A reach truck's forks tilt 2° down and 4° up on a frame hung from two pivots. One arm on each side joins the frame's plate to its pivot.

Seen from the side, from the pivot's centre, y forward and z up:

- Pivot: 30 mm pin in a pressed bush, 34 outside and 25 long.
- Frame plate to weld to: rear face at y 45, z −425 to −110.
- A sliding hook on that plate passes sideways across the arm: y 19 and forward, z −135 to −85.
- Fixed behind: a cross tie, y −64 to −44, z −50 to 50; a plate up to y −45, z −260 to −235; and a lifting chain with its anchor, from y −105 rearward. None may be touched at any tilt.
- Worst pin force on one arm, load shifted: 19 kN rearward and 10 kN up.
- Both arms' bores must align.
- 600 a year.

All obstacles lie in one side view, so the arm is a flat plate, laser-cut from S355. It is 25 thick to match the bush. The bore is finished in line with its mate after welding, because weld shrinkage would spoil it otherwise.

The hook forces a notch in front, back to y 11, which leaves 8 mm of clearance. To make up for it the arm bulges rearward to y −88, between the tie and the lower plate. That gives 99 mm of depth where the moment is about 2.9 kN·m, or some 70 MPa. The notch's corner has a radius of 30, since stress gathers there.

Above, the tie leaves room for only a narrow neck. It is thinnest on a slant through z −64, about 52 mm across. Its stress there is 1.3 kN·m / 11,200 mm³ plus the pull, about 120 MPa.

Two 6.6 mm holes near the middle of the section screw the plate down for machining.

The model, in CadQuery:

```python
"""Tilt arm. Deepest behind the notch for the upper hook, where it is bent most; the notch's cut edge is dressed smooth.
Drawn in the truck's coordinates: the pivot's centre lies at y 1160, z 560."""

import cadquery as cq

CARRIAGE_T = 25
PIVOT_Y = 1160
PIVOT_Z = 560
PIVOT_D = 30
TILT_RAM_Z = 245
TILT_ARM_BACK = 1072
TILT_ARM_NOTCH_Z = 400
TILT_ARM_NOTCH_R = 30
TILT_ARM_NECK_Y, TILT_ARM_NECK_Z = 1128, 500  # tilted down, the arm clears the carriage tie and its welds
TILT_Y = 1205
TILT_T = 25
TILT_Z1 = 450
PAD_T = 5
FORK_PLATE_Y = TILT_Y + TILT_T + PAD_T
HOOK_W = 56
TOOLING_D = 6.6
TILT_ARM_TOOLING = [(1152, 505), (1168, 330)]

BUSH = (PIVOT_D, 34, 25)

notch, head, foot = FORK_PLATE_Y - HOOK_W - 8, 38, TILT_RAM_Z + 22

# corners (y, z, radius); radius 0 stays sharp
outline = [
    (TILT_Y, foot, 0),
    (TILT_Y, TILT_ARM_NOTCH_Z, 0),
    (notch, TILT_ARM_NOTCH_Z, TILT_ARM_NOTCH_R),
    (notch, TILT_Z1 + 33, 60),
    (PIVOT_Y + head, PIVOT_Z - 30, 30),
    (PIVOT_Y + head, PIVOT_Z + head, 30),
    (TILT_ARM_NECK_Y, PIVOT_Z + head, 30),
    (TILT_ARM_NECK_Y, TILT_ARM_NECK_Z, 40),
    (TILT_ARM_BACK, 450, 50),
    (TILT_ARM_BACK, 368, 50),
    (TILT_Y - 62, 322, 40),
    (TILT_Y - 50, foot, 15),
]

arm = cq.Workplane("YZ").polyline([(y, z) for y, z, _ in outline]).close().extrude(CARRIAGE_T)
for y, z, radius in outline:
    if radius:
        arm = arm.edges(cq.selectors.NearestToPointSelector((CARRIAGE_T / 2, y, z))).fillet(radius)

bores = (
    cq.Workplane("YZ")
    .center(PIVOT_Y, PIVOT_Z)
    .circle(BUSH[1] / 2)
    .extrude(CARRIAGE_T)
)
tooling = cq.Workplane("YZ").pushPoints(TILT_ARM_TOOLING).circle(TOOLING_D / 2).extrude(CARRIAGE_T)

result = arm.cut(bores).cut(tooling)
```
